This part closes the lower end of a knee damper and hangs it on its cross pin.

Requirements, with z from the pin's axis along the damper:
- It turns on a 10 mm pin between bosses whose inner faces are 39 mm apart.
- A steel sleeve, 25.95 mm outside and 22 mm inside, stands in it with its end at z = 9 and must be sealed. That end is tapered at 30°, by 0.5 mm a side.
- The barrel, 42 mm outside, screws on with M38 × 1 between z = 10 and 16.
- A coil spring, 27 mm inside and 35 mm outside, stands on it at z = 16 with up to 720 N.
- Oil at 180 bar fills the sleeve and pushes down with 6.8 kN.
- Oil must be pumped in from the front and stay in when the pump comes off. The inlet takes an M5 screw and a check valve insert of 4 × 6 mm.
- 800 a year.

The oil's 6.8 kN passes straight from the floor into the pin, so the thread carries only the push on the sleeve's end, 151 mm² × 18 MPa = 2.7 kN, and the spring's 0.7 kN. A short thread is enough.

It is turned from 7075-T6 bar, then milled and cross-bored. Flats at ±18.45 mm leave 1.05 mm each side for the flanges of two bushes in a 12 mm bore. That bore comes within 3 mm of the oil floor. Taken as a strip 12 mm wide with fixed edges, the floor sees 18 × 12² / (2 × 3²) = 144 MPa, which 7075 bears.

The sleeve's socket is 26 mm, with an O-ring groove and a 30° lead-in that guides the sleeve. The ring lies in the socket, so it is the taper on the sleeve's end that keeps it from being cut. The check valve is pressed into the floor 9 mm ahead of the axis, clear of the pin's bore. A 2 mm passage leads from it to the M5 inlet on a front flat. The thread is cut last and clocked to the front flat, so that the barrel's adjusters end up facing forward; the side flats are alike after half a turn and could leave them facing backward.

The model, in CadQuery:

```python
"""Cylinder base. Oil is pumped in through a check valve under the fill screw; the valve keeps the oil in when the pump comes off."""

import math
import cadquery as cq

GRIP = 0.03
END_PLAY = 0.05  # beside each thrust face
EDGE = 0.4  # lead-in at bores and shaft ends
PITCH = {2: 0.4, 4: 0.7, 5: 0.8, 6: 1, 8: 1.25}  # ISO metric coarse
RELIEF = 1.5
RELIEF_DEPTH = 0.8
THREAD_LEAD = 0.7
GROOVE = 2
GROOVE_DEPTH = 1.2
LEAD, LEAD_ANGLE = 0.5, 30  # a seal is led into its bore, or onto its rod, by so much a side
LEAD_L = LEAD / math.tan(math.radians(LEAD_ANGLE))
PIN = 10
BUSH_WALL = 1  # also the thickness of flanges and thrust washers
BUSH_SEAT = PIN + 2 * BUSH_WALL
BOSSED = 19.5
BOSSED_HUB = BOSSED - BUSH_WALL - END_PLAY
CYLINDER_D = 42
CYLINDER_THREAD = 38
SLEEVE_D = 26
BASE_LOW, BASE_SHOULDER, BASE_TOP, BASE_CHAMFER, BASE_SEAL_Z = -12, 10, 16, 2, 11.5
FILL_Z, FILL_FACE, FILL_FLAT_TOP, FILL_SCREW, FILL_THREAD, FILL_X = -6, 20, 0, 5, 6.5, -9
SLEEVE_Z = 9
FEED_D = 2
CHECK_D = 4
CHECK_L = 6
SIDES = (-1, 1)  # outer, inner

outer_r = CYLINDER_D / 2
thread_r = CYLINDER_THREAD / 2
sleeve_r = SLEEVE_D / 2

# half section: outside from the bottom up, then down the sleeve's bore
base = (
    cq.Workplane("XZ")
    .polyline(
        [
            (0, BASE_LOW),
            (outer_r - BASE_CHAMFER, BASE_LOW),
            (outer_r, BASE_LOW + BASE_CHAMFER),
            (outer_r, BASE_SHOULDER),
            (thread_r - RELIEF_DEPTH, BASE_SHOULDER),
            (thread_r - RELIEF_DEPTH, BASE_SHOULDER + RELIEF),
            (thread_r, BASE_SHOULDER + RELIEF),
            (thread_r, BASE_TOP - THREAD_LEAD),
            (thread_r - THREAD_LEAD, BASE_TOP),
            (sleeve_r + LEAD, BASE_TOP),
            (sleeve_r, BASE_TOP - LEAD_L),
            (sleeve_r, BASE_SEAL_Z + GROOVE),
            (sleeve_r + GROOVE_DEPTH, BASE_SEAL_Z + GROOVE),
            (sleeve_r + GROOVE_DEPTH, BASE_SEAL_Z),
            (sleeve_r, BASE_SEAL_Z),
            (sleeve_r, SLEEVE_Z),
            (0, SLEEVE_Z),
        ]
    )
    .close()
    .revolve(360, (0, 0), (0, 1))
)

# flats beside the hub
flats = (
    cq.Workplane("XY", origin=(0, 0, BASE_LOW))
    .pushPoints([(0, side * (BOSSED_HUB + CYLINDER_D) / 2) for side in SIDES])
    .rect(2 * CYLINDER_D, CYLINDER_D - BOSSED_HUB)
    .extrude(BASE_SHOULDER - EDGE - BASE_LOW)
)
base = base.cut(flats)

# The chamfer clears the bend under a bush's flange.
for plane, side in zip(("XZ", "ZX"), SIDES):
    base = base.copyWorkplane(
        cq.Workplane(plane, origin=(0, side * BOSSED_HUB, 0))
    ).cskHole(BUSH_SEAT, BUSH_SEAT + 2 * BUSH_WALL, 90, depth=2 * BOSSED_HUB)

# flat for the fill screw
fill_flat = (
    cq.Workplane("XY", origin=(-(CYLINDER_D + FILL_FACE) / 2, 0, BASE_LOW))
    .rect(CYLINDER_D - FILL_FACE, 2 * BOSSED_HUB)
    .extrude(FILL_FLAT_TOP - BASE_LOW)
)
base = base.cut(fill_flat)

# check valve and feed
base = base.copyWorkplane(
    cq.Workplane("XY", origin=(FILL_X, 0, SLEEVE_Z))
).cboreHole(FEED_D, CHECK_D - GRIP, CHECK_L, depth=SLEEVE_Z - FILL_Z)

# fill screw
base = base.copyWorkplane(
    cq.Workplane("ZY", origin=(-FILL_FACE, 0, FILL_Z))
).cboreHole(
    FILL_SCREW - PITCH[FILL_SCREW],
    FILL_SCREW,
    FILL_THREAD,
    depth=FILL_FACE + FILL_X + FEED_D / 2,
)

result = base
```
